- Raises a motor's brake connector off the rear casting and gives its wires room. IP67, about 100 °C, 2,000 a year.
- Datum: centre of the foot; heights run up from it.
- Below: a milled flat 44 mm square with a 12 mm wire hole in the middle and blind M3 threads on a 31 mm square, 11 mm deep. A gasket lies between.
- Above: a connector with a 25.4 mm square flange on a gasket 0.8 mm thick as fitted. Its four M3 screws, on an 18.26 mm square, reach 4.7 mm below the gasket.
- The connector's tail is 15 mm across; with its solder cups it hangs 12 mm below the flange.
- Two 1.8 mm leads, with 40 mm of slack to be folded away.

This is a small hollow box with two sealing faces, so at this volume I die cast it in A380, mill the faces and drill the holes.

It is 41.5 mm square at the foot and 16 mm high. The solder cups reach 11.2 mm into it, which leaves nearly 5 mm below them; the slack leads lie round the sides. The walls are 3.2 mm, and a 16 mm hole in the 4.5 mm roof passes the tail.

The connector's threads are 6 mm deep, more than the roof has. Drilled through, they would let water in along the screws. So the pillar in each corner, which carries the long screw to the casting, has a nose 6 mm wide that reaches inward under the connector's screw. All four threads stay blind. Outside and core have draft, so the block comes off a simple two-part die.

The model, in CadQuery:

```python
"""Brake connector block."""

import math
import cadquery as cq

PITCH = {2: 0.4, 2.5: 0.45, 3: 0.5, 4: 0.7, 5: 0.8, 6: 1, 8: 1.25, 10: 1.5, 20: 2.5}  # ISO 261 coarse
TAP_DRILL = {2: 1.6, 2.5: 2.05, 3: 2.5, 4: 3.3, 5: 4.2, 6: 5, 8: 6.8, 10: 8.5, 20: 17.5}
CLEAR = {2: 2.2, 2.5: 2.9, 3: 3.4, 4: 4.5, 5: 5.5, 6: 6.6, 8: 9, 10: 11}  # ISO 273
BRAKE = (25.4, 18.26, 3.2, 2.5, 15.9, 16.8, 15, 6, 1.6)  # shell 10SL, thread 5/8-24 UNEF
CAST_FILLET = 0.6
BLOCK_W, BLOCK_H, BLOCK_ROUND, BLOCK_SCREWS = 41.5, 16, 2.5, 31
BLOCK_WALL = 3.2
BLOCK_ROOF = 4.5
BLOCK_HOLE_D = 16
BLOCK_BOSS = 9.6
BLOCK_NOSE, RECEPTACLE_THREAD = 6, 6  # the pillars reach under the receptacle's screws, whose threads are blind


def square_of(side):
    return [(x * side / 2, y * side / 2) for x, y in ((1, 1), (-1, 1), (-1, -1), (1, -1))]


def drill_depth(size, thread):
    return thread + 3 * PITCH[size]


def tapped(size, thread):
    """A blind metric thread down from z = 0, with its tap drill and countersink."""
    core, depth, mouth = TAP_DRILL[size] / 2, drill_depth(size, thread), size + 0.6
    return (
        cq.Workplane("XZ")
        .polyline([(0, 0), (mouth / 2, 0), (size / 2, (size - mouth) / 2), (size / 2, -thread), (core, -thread), (core, -depth), (0, -depth - 0.6 * core)])
        .close()
        .revolve(360, (0, 0), (0, 1))
    )


def block_body():
    outline = cq.Sketch().rect(BLOCK_W, BLOCK_W).vertices().fillet(BLOCK_ROUND).reset()
    return cq.Workplane("XY").placeSketch(outline).extrude(BLOCK_H, taper=1.3)


def block_room(z=0):
    """The room's outline at a height; it leaves a pillar in each corner."""
    lean = z * math.tan(math.radians(3))
    half, boss = BLOCK_W / 2 - BLOCK_WALL - lean, BLOCK_BOSS / 2 + lean
    near, far = BRAKE[1] / math.sqrt(2), BLOCK_SCREWS / math.sqrt(2)
    pillar = cq.Workplane("XY").rect(2 * boss, 2 * boss).offset2D(boss).val()
    noses = square_of((near + far) / math.sqrt(2))
    room = (
        cq.Sketch()
        .rect(2 * half, 2 * half)
        .push(square_of(BLOCK_SCREWS + 2 * boss))
        .face(pillar, mode="s")
        .push(noses[::2])
        .slot(far - near, BLOCK_NOSE + 2 * lean, angle=45, mode="s")
        .push(noses[1::2])
        .slot(far - near, BLOCK_NOSE + 2 * lean, angle=135, mode="s")
        .reset()
        .vertices(">X or <X or >Y or <Y")
        .fillet(1)
        .reset()
    )
    return room.wires().val().moved(cq.Location(cq.Vector(0, 0, z)))


def block_core():
    ceiling = BLOCK_H - BLOCK_ROOF
    room = cq.Solid.makeLoft([block_room(), block_room(ceiling)], True)
    hole = cq.Solid.makeCone(BLOCK_HOLE_D / 2 + 0.35, BLOCK_HOLE_D / 2, BLOCK_ROOF, pnt=cq.Vector(0, 0, ceiling))
    return cq.Workplane(obj=room).edges(">Z").fillet(CAST_FILLET).union(cq.Workplane(obj=hole))


block = (
    block_body()
    .cut(block_core())
    .faces(">Z")
    .workplane(origin=(0, 0, BLOCK_H))
    .pushPoints(square_of(BLOCK_SCREWS))
    .hole(CLEAR[3])
)
for x, y in square_of(BRAKE[1]):
    block = block.cut(tapped(3, RECEPTACLE_THREAD).translate((x, y, BLOCK_H)))

result = block
```
